Two opposite pedal cranks and a chain wheel share this axle in a leg-driven trainer. Distances count from the machine's middle plane.

- Half-inch plain bushes carry it in pillow blocks at 68 mm on each side. Two strut eyes, also with half-inch bushes, hang on it at 45 mm.
- The cranks are bored 12.7 mm and fill the space from 100 to 115.9 mm on each side. They must stay exactly opposite each other.
- The chain wheel lies in the middle plane. Its hub, bored 12.7 mm, reaches 21 mm to the left and takes up to 8.7 N m.
- A foot presses with 250 N, usually 158 mm out and at worst 194 mm, alternately left and right at 60 rpm.
- Dry indoor running, 4 hours a day. Quantity: 20 a year.

Every turn bends this shaft to and fro, so I keep it one plain diameter and put the holes where they hurt least. It is bright 42CrMo4 bar, sawn to 231.8 mm and ground to 12.66 mm, which runs in the bushes and slips through every hub.

A 5 mm cross hole at each end, in the middle of the crank's thickness, takes a spring pin. There the foot usually gives 250 N × 50 mm = 12.5 N m on 66 mm³, or 190 MPa. On the pedal's outer edge it gives about 330 MPa, which calls for the alloy steel and a fatigue test.

The chain wheel gets a key instead of a third pin, because a cross hole between the bearings would sit in the bending span. The key seat is only 1.8 mm deep and 15.9 mm long. It faces along the cranks, so it lies on the neutral axis when the foot pushes hardest.

The part in OpenSCAD (millimetres):

```openscad
// Pedal axle. Z runs from the machine's middle plane toward the user's left, X along the left crank.

$fn = 96;

SIDES = [-1, 1];  // the axle's two ends
ROD = 12.7;
JOURNAL = 12.66;  // runs in a 1/2 inch bush, slips into a 12.7 H7 bore
EDGE = 0.5;  // lead-in chamfers
PIN_D = 5;
PEDAL_CRANK_Y = 100;
PEDAL_CRANK_T = 15.88;
AXLE_L = 2 * (PEDAL_CRANK_Y + PEDAL_CRANK_T);
// ANSI B17.1 key, 1/8 x 5/8 inch, under a set screw: the axle has no cross hole between its bearings
KEY_W = 3.175;
KEY_L = 15.875;
KEY_Z = 12;
KEY_FLOOR = 4.55;

// A pin's hole along Y, through a piece of that width.
module cross_hole(z, across, d = PIN_D, x = 0) {
    translate([x, 0, z])
        rotate([90, 0, 0])
            cylinder(d = d, h = across + 1, center = true);
}

module shaft(z0, z1) {
    r = JOURNAL / 2;
    rotate_extrude()
        polygon([
            [0, z0],
            [r - EDGE, z0],
            [r, z0 + EDGE],
            [r, z1 - EDGE],
            [r - EDGE, z1],
            [0, z1]
        ]);
}

module key_outline() {
    hull()
        for (s = SIDES)
            translate([s * (KEY_L - KEY_W) / 2, 0])
                circle(d = KEY_W);
}

difference() {
    shaft(-AXLE_L / 2, AXLE_L / 2);

    for (s = SIDES)
        cross_hole(s * (AXLE_L - PEDAL_CRANK_T) / 2, ROD);

    // in line with the cranks: on the neutral axis in the power stroke
    translate([KEY_FLOOR, 0, KEY_Z])
        rotate([0, 90, 0])
            linear_extrude(KEY_W)
                key_outline();
}
```
